The camera arm of a benchtop imaging ellipsometer needs a front end that closes its housing and lets the objective's tube through.

- Datum: the beam's axis where it crosses the end face of the arm's spine. The spine is 77 mm wide and lies 48 to 68 mm behind the axis. The part is fixed to this face.
- The arm's cover ends at the same plane. It is 80 mm wide and reaches from 68 mm behind the axis to 50 mm in front, with front corners of 3 mm radius. The part continues this outline.
- The 26 mm objective tube runs along the axis and moves 6 mm lengthwise without touching.
- A felt ring, 26 x 38 x 2 mm, needs a flat seat inside, against dust and stray light.
- The sample's plane crosses the axis 116 mm ahead, at 30° to it and leaning toward one side of the arm. Stay 15 mm clear of it.
- The part carries only its own weight.
- 30 a year.

The sample's plane decides the shape. The nose is 27 mm long, so its tip is 89 mm from the measuring point. With straight sides 80 mm apart, the lower corner would be 89 × sin 30° - 40 × cos 30° = 9.9 mm from the sample. Tapering the tip to 64 mm raises that to 16.8 mm.

It is milled from a block of 6061, which suits 30 a year without tooling, and anodised black against stray light. The back matches the cover's 80 x 118 mm outline, and the front edges carry on its 3 mm radius.

A pocket 22 mm deep leaves a 5 mm wall at the tip, whose inner face seats the felt. The 28 mm hole gives the moving tube 1 mm all round, and the 38 mm felt overlaps it by 5 mm.

Behind the pocket, 25 mm of solid metal stands against the spine. Two M4 screws pass through it from the tip, their heads sunk until 8 mm of metal is left under them.

CAD program (CadQuery, mm):

```python
"""Right nose."""

import cadquery as cq

SIDES = (-1, 1)
CLEARANCE = 4.5  # M4
COUNTERBORE = 8

ARM_W = 80
ARM_FRONT = 50
ARM_BACK = -68
COVER_T = 1.5
SPINE_T = 20
BENCH = ARM_BACK + SPINE_T  # the spine's face, on which the optics stand
NOSE_L = 27
NOSE_TIP_W = 64
NOSE_WALL = 5
OBJECTIVE_HOLE = 28
NOSE_GRIP = 8  # from the screw head's seat to the start of the female thread

nose = (
    cq.Workplane("XY", origin=(0, 0, ARM_BACK))
    .polyline([(0, -ARM_W / 2), (0, ARM_W / 2), (-NOSE_L, NOSE_TIP_W / 2), (-NOSE_L, -NOSE_TIP_W / 2)])
    .close()
    .extrude(ARM_FRONT - ARM_BACK)
    .faces(">Z")
    .edges("not |Y")
    .fillet(2 * COVER_T)
)

pocket = (
    cq.Workplane("YZ", origin=(0, 0, (BENCH + ARM_FRONT) / 2))
    .rect(NOSE_TIP_W - 2 * NOSE_WALL, ARM_FRONT - BENCH - 2 * NOSE_WALL)
    .extrude(NOSE_WALL - NOSE_L)
    .edges("|X")
    .fillet(6)
)

# The nose's tip, level with the screws, looking left
tip = cq.Plane(origin=(-NOSE_L, 0, BENCH - 11), xDir=(0, 1, 0), normal=(-1, 0, 0))

result = (
    nose.cut(pocket)
    .copyWorkplane(cq.Workplane("YZ"))
    .hole(OBJECTIVE_HOLE)
    .copyWorkplane(cq.Workplane(tip))
    .pushPoints([(side * 18, 0) for side in SIDES])
    .cboreHole(CLEARANCE, COUNTERBORE, NOSE_L - NOSE_GRIP)
)
```
